Two fan inlets side by side, 410 mm between centres, are covered by one piece of welded wire mesh, 1.1 mm thick, that keeps fingers out. Design what holds the mesh's cut edge down and covers its wire ends.

From the centre of each inlet: air enters inside radius 200 mm, and the duct's flat top ends at radius 220. The mesh lies on six metal feet per inlet. M5 button-head screws, 9.5 mm across the head, pass down through your part and the mesh into the duct at radius 209.5, every 60 degrees from 30, measured from the line between the centres. The feet are shifted by up to 0.5 mm when the fan is centred.

At full thrust the air pulls each half of the mesh inward with roughly 20 N. Rain, dust and knocks in handling are normal. Yearly need: 200.

The air's pull is small, so the rim's job is to clamp and to cover. A flat plate does both, and laser cutting makes it without a tool.

Each ring runs from radius 203 to 216 mm. That keeps it 3 mm outside the air's way and 4 mm inside the edge of the flat top. The 13 mm width takes a 9.5 mm screw head and leaves a continuous band for bonding the wire ends in epoxy.

Both rings are one figure of eight, so one piece holds the whole mesh and can't turn about a screw. Between the openings 4 mm of metal remain, and the outer notches at the waist are rounded to 30 mm.

The twelve holes are 6 mm, which gives the M5 screws 0.5 mm each way to meet all their threads. Between screws the rim spans about 220 mm of arc. At 1 mm thick it is light, and in 7075-T6 it springs back from a knock that would leave softer sheet bent. Against the weather it gets a two-part paint that cures below 100 °C, because powder is baked at 180 to 200 °C, which would soften 7075-T6.

The model, in CadQuery:

```python
"""Inlet rim. The cut edge of the inlet mesh is bedded in epoxy on it all round; both are screwed down onto the metal feet."""

import math
import cadquery as cq


def sin(angle):
    return math.sin(math.radians(angle))


def cos(angle):
    return math.cos(math.radians(angle))


RING_PITCH = 410
NOTCH_R = 15
VANES = 6
HOOP_R = 209.5
HOOP_SCREWS = [360 / VANES * (k + 0.5) for k in range(VANES)]
DUCT_SCREWS = [(x + way * HOOP_R * cos(a), HOOP_R * sin(a)) for x, way in ((0, 1), (-RING_PITCH, -1)) for a in HOOP_SCREWS]
MESH_RIM, MESH_RIM_T = (203, 216), 1


def figure_eight(radius, notch):
    """Two merged rings with a round notch at each side of the waist."""
    meet = math.degrees(math.acos(RING_PITCH / 2 / (radius + notch)))
    x, y = radius * cos(meet), radius * sin(meet)
    waist = (radius + notch) * sin(meet) - notch
    return (
        cq.Workplane("XY")
        .moveTo(-x, -y)
        .threePointArc((radius, 0), (-x, y))
        .threePointArc((-RING_PITCH / 2, waist), (x - RING_PITCH, y))
        .threePointArc((-RING_PITCH - radius, 0), (x - RING_PITCH, -y))
        .threePointArc((-RING_PITCH / 2, -waist), (-x, -y))
        .close()
    )


def rim_outline():
    """A figure of eight round both inlets, with the holes of the screws that go into the duct."""
    return (
        figure_eight(MESH_RIM[1], 2 * NOTCH_R)
        .pushPoints(DUCT_SCREWS)
        .circle(6 / 2)
        .pushPoints([(0, 0), (-RING_PITCH, 0)])
        .circle(MESH_RIM[0])
    )


result = rim_outline().extrude(MESH_RIM_T)
```
